When a tracked mower stands on two opposite corners, its side frames are turned against each other with up to 250 Nm, and this member at the rear must resist that twist. It spans the 602 mm between two upright posts, whose facing sides are 40 mm wide, and it sits in the inner corner of a folded 4 mm cross member: against a web that reaches 79 mm down, and under a flange that is 30 mm deep at mid-span. A generator cover stands 37 mm in front of the web. The mower is used in rain and mud, and 600 are built a year.

Twist calls for a closed section. I use 50 x 30 x 4 mm rectangular tube in S235, standing on its narrow side, sawn to 602 mm, welded between the posts and powder coated with the frame.

The middle line of its wall encloses about 1,165 mm2, so 250 Nm gives 250,000 / (2 x 1,165 x 4) = 27 MPa of shear. The same wall slit open along its length would be more than 50 times softer in twist.

The 30 mm depth ends flush with the flange and leaves 7 mm to the generator cover. The 50 mm height stays within the web. The tube's 8 mm outer corners clear the bend of the folded member.

Water must get out, so a 6 mm hole goes through top and bottom 8 mm from each end. At a hole's edge the shear becomes a tension of about four times its value, some 108 MPa, still under half of the 235 MPa yield.

The model, in CadQuery:

```python
"""Cross beam, drawn on end: z runs along it from post to post, and y is up on the mower."""

import cadquery as cq

PLATE = 4
WALL = 325  # from the mower's middle to the outside of its side plates, set by its 550 mm cutting width
INSIDE = WALL - PLATE
REAR_FLANGE = 30
STIFFENER = (40, 20)
DRAIN = (6, 8)
CROSS_BEAM, CROSS_BEAM_WALL = (REAR_FLANGE, 50), 4  # a tube between the rear posts takes the frame's twist on uneven ground
CROSS_BEAM_L = 2 * (INSIDE - STIFFENER[1])
length = CROSS_BEAM_L
section = CROSS_BEAM
wall = CROSS_BEAM_WALL

bore = (
    cq.Workplane("XY")
    .rect(section[0] - 2 * wall, section[1] - 2 * wall)
    .extrude(length)
    .edges("|Z")
    .fillet(wall)
)
drains = (
    cq.Workplane("XZ")
    .pushPoints([(0, DRAIN[1]), (0, length - DRAIN[1])])
    .circle(DRAIN[0] / 2)
    .extrude(section[1], both=True)
)

result = (
    cq.Workplane("XY")
    .rect(*section)
    .extrude(length)
    .edges("|Z")
    .fillet(2 * wall)
    .cut(bore)
    .cut(drains)
)
```
